A toggle in a circuit breaker snaps three contacts shut. Its upper half is a pair of equal links, one on each side of the cradle that holds the toggle up. Datum: the link's upper pivot, with x toward the knee.

- Upper pivot: a rivet with 2 mm ends, which turns in the cradle. Knee: a 3 mm pin at x 16, free to turn.
- Between the rivet's shoulder and the neighbouring lower link there is 1 mm of room.
- When the breaker trips, the cradle lifts. A fixed 2.5 mm pin beside the link must then push it round and fold the toggle, even if the handle is held. Seen from the link, the pin's axis moves from (1.9, -9.6) to (-0.4, -7.5).
- Load: springs 157 N plus contacts about 69 N, shared by two links, so about 113 N each.
- 10,000 operations, greased.
- 400,000 a year.

Two jobs meet in this link: it holds the toggle up under load, and it folds the toggle on a trip. Both can be done in one flat plate, pierced and blanked from C45 steel and zinc plated, so there is nothing to bend or join.

The plate is 0.91 mm thick, which fits the 1 mm of room and leaves the links free to move. The rivet's 2 mm end bears on it with 113 / (2 x 0.91) = 62 N/mm², which C45 carries easily.

The body is 6.1 mm wide with round ends. That leaves 1.5 mm of steel on each side of the 3.1 mm knee hole. The rivet hole is 2.05 mm.

A spur grows from the side near the upper pivot. Its working edge runs parallel to the fixed pin's path, 1.25 mm from it, which is the pin's radius. The pin therefore strikes the spur early in the cradle's lift and keeps pushing until the toggle has folded.

The part in build123d (millimetres):

```python
"""Upper link."""

from math import acos, atan2, degrees
from build123d import *

THIN = 0.91
CRADLE_AT = Vector(-6, 33.8)
CROSSBAR_AT = Vector(15, 15)
CRADLE_TRIPPED = 18.5
CRADLE_ARM, CRADLE_BACK, UPPER_LINK, LOWER_LINK, LINK_W, CRANK = 13.2, 51.5, 16, 13.2, 6.1, 13.5
TOGGLE_SHUT = -93  # the upper link's heading on its stop, just past straight
CRADLE_PAD = Vector(7.6, 3.7)  # along and off the cradle's back, where it meets its stop pin
KICK_FROM, KICK_TO = 3.5, -22  # from this turn of the cradle on, its stop pin folds the toggle, to this turn of the crossbar
PIN = 2.5
PIVOT = 3
RIVET = 2
PLAY = 0.1
CUT = Mode.SUBTRACT


def turned(point, angle):
    return Vector(point).rotate(Axis.Z, angle)


def polar(radius, angle):
    return turned((radius, 0), angle)


def heading(start, end):
    return degrees(atan2((end - start).Y, (end - start).X))


def elbow(start, first, end, second):
    """Where two links of these lengths meet, to the left of the line from start to end."""
    span = (end - start).length
    return start + polar(first, heading(start, end) + degrees(acos((first**2 + span**2 - second**2) / (2 * first * span))))


TOP_PIVOT = polar(CRADLE_ARM, CRADLE_BACK)
TOP_AT = CRADLE_AT + turned(TOP_PIVOT, CRADLE_TRIPPED)
CRADLE_STOP_AT = CRADLE_AT + turned(CRADLE_PAD + Vector(0, PIN / 2), CRADLE_BACK + CRADLE_TRIPPED)


def outline(*corners, r=0, mode=Mode.ADD):
    """A polygon with rounded corners, for a sketch."""
    with BuildSketch(mode=Mode.PRIVATE) as polygon:
        Polygon(*corners, align=None)
        if r:
            fillet(polygon.vertices(), r)
    add(polygon.sketch, mode=mode)


kicked = elbow(TOP_AT, UPPER_LINK, CROSSBAR_AT - polar(CRANK, KICK_TO), LOWER_LINK)
first = turned(turned(CRADLE_STOP_AT - CRADLE_AT, -KICK_FROM) - TOP_PIVOT, -TOGGLE_SHUT)
last = turned(CRADLE_STOP_AT - TOP_AT, -heading(TOP_AT, kicked))
spur = [at + turned(p, heading(last, first)) for at, p in ((last, (-2, PIN / 2)), (first, (1.2, PIN / 2)), (first, (1.2, 3.6)))]
with BuildPart() as link:
    with BuildSketch(Plane.XZ):
        with Locations((UPPER_LINK / 2, 0)):
            SlotCenterToCenter(UPPER_LINK, LINK_W)
        outline((0, 0), *spur, (9, 0), r=0.6)
        Circle((RIVET + PLAY / 2) / 2, mode=CUT)
        with Locations((UPPER_LINK, 0)):
            Circle((PIVOT + PLAY) / 2, mode=CUT)
    extrude(amount=THIN / 2, both=True)

result = link.part
```
